- Job: hold a thin ABS skirt to the round steel chassis of an indoor robot, so that the skirt can be taken off from below.
- Datum: the robot's vertical axis and the floor.
- Skirt: its inner face is a cone, 213 mm in radius at 35 mm height and 217 mm at 85 mm. No screw may show on its outside.
- Chassis: flat underside at 75.5 mm, edge at 212 mm radius, with a captive M4 nut at 203 mm radius above each block.
- The skirt's floor has an opening of 210 mm radius, through which the screwdriver comes.
- Load: someone lifts the 16 kg robot by its skirt and two blocks take it all, 80 N upward each.
- 600 a year.

The block has to turn a leaning cone into a flat seat, with no screw through the skirt. I make it an L. The upright leg is 24 mm wide and 22 mm high, and its back is cut to the skirt's cone so that adhesive holds it over the whole face. At 80 N the bond sees 80 / (24 x 22) = 0.15 MPa in shear.

The tongue is 5 mm thick and reaches in to 196 mm radius, 7 mm past the screw. It lies under the chassis, so lifting presses it against the steel. The bond pulls 3.4 mm outside the chassis's edge and the screw sits 9 mm inside it, so the tongue also pries on the screw, with 80 x 3.4 / 9 = 30 N. That is little for an M4; otherwise the screw only has to carry the skirt. A 4.5 mm hole gives the M4 screw some play for bonding errors.

The leg starts at 212 mm radius, outside the skirt's opening. The conical back costs nothing in nylon printed from powder, and 600 small blocks pack into the spaces between larger prints. They stay unpainted because nobody sees them.

CAD program (FreeCAD, mm):

```python
"""Skirt block."""

import FreeCAD as App
import Part
from FreeCAD import Vector

DOME_R = 220
SHELL_T = 3
SEAM_Z = 85
SKIRT_Z = 35
SKIRT_LOW_R = 216
SKIRT_MOUTH_R = 210
BLOCK_R, BLOCK_W = 203, 16  # screw circle, and a width to which this block adds 4 on each side; the blocks are bonded on a jig with the chassis's holes
CHASSIS_Z = 75.5


def block(x, y, z):
    """A box between the limits x, y and z."""
    return Part.makeBox(x[1] - x[0], y[1] - y[0], z[1] - z[0], Vector(x[0], y[0], z[0]))


def span(half):
    return -half, half


def skirt_layer(deep0, deep1):
    """A conical layer between two depths under the skirt's face."""
    outer, inner = [
        Part.makeCone(SKIRT_LOW_R - deep, DOME_R - deep, SEAM_Z - SKIRT_Z, Vector(0, 0, SKIRT_Z))
        for deep in (deep0, deep1)
    ]
    return outer.cut(inner)


piece = block(span(BLOCK_W / 2 + 4), (-DOME_R, -SKIRT_MOUTH_R - 2), (CHASSIS_Z - 22, CHASSIS_Z))
piece = piece.fuse(block(span(BLOCK_W / 2 + 4), (-DOME_R, 7 - BLOCK_R), (CHASSIS_Z - 5, CHASSIS_Z))).removeSplitter()
piece = piece.cut(skirt_layer(-5, SHELL_T))
piece = piece.cut(Part.makeCylinder(4.5 / 2, CHASSIS_Z, Vector(0, -BLOCK_R, 0)))

result = piece.removeSplitter()
Part.show(result)
```
